Air enters a robot's hull through a window 160 mm wide and 110 mm high in an upright steel wall. A foam filter 184 x 124 x 10 mm covers it on the inside, centred on it. Spray can still be driven through the foam. Something must stop it from reaching the electrics, let the air pass, and lead the water down to the hull's floor. The wall stays flat for 30 mm below the window's lower edge, and there are about 39 mm free beside the filter on its outer side. The only loads are its own weight and the shaking of the drive. The need is 400 a year.

The air has to turn where drops cannot follow. I stand a screen behind the filter and let the air leave over its top and at its open ends, while water falls into a gutter at its foot.

The piece is a J-shaped channel folded from 1.5 mm aluminium sheet, 184 mm wide like the filter. Its tall side is 140 mm high and ends 4 mm above the window's upper edge, so spray that flies level cannot pass over it. The gutter is 30 mm deep, which leaves 18.5 mm of air between filter and screen. Its ends are open, and water runs out there.

A 16 mm foot lies on the wall 3 mm below the filter and is bonded on. The load is tiny, and bonding avoids screw holes through the hull. The aluminium needs no coating.

The part in CadQuery (millimetres):

```python
"""Vent baffle. Its foot is bonded to the hull's wall under the filter; air passes over it, and water runs out at the gutter's ends."""

import cadquery as cq

BAFFLE = (30, 184, 140)
BAFFLE_FOOT = 16
BAFFLE_T = 1.5

deep, wide, high = BAFFLE
bend = 2 * BAFFLE_T
baffle = (
    cq.Workplane("XZ")
    .moveTo(0, BAFFLE_FOOT)
    .lineTo(0, bend)
    .tangentArcPoint((bend, 0), relative=False)
    .lineTo(deep - bend, 0)
    .tangentArcPoint((deep, bend), relative=False)
    .lineTo(deep, high)
    .lineTo(deep - BAFFLE_T, high)
    .lineTo(deep - BAFFLE_T, bend)
    .tangentArcPoint((deep - bend, BAFFLE_T), relative=False)
    .lineTo(bend, BAFFLE_T)
    .tangentArcPoint((BAFFLE_T, bend), relative=False)
    .lineTo(BAFFLE_T, BAFFLE_FOOT)
    .close()
    .extrude(wide / 2, both=True)
)

result = baffle
```
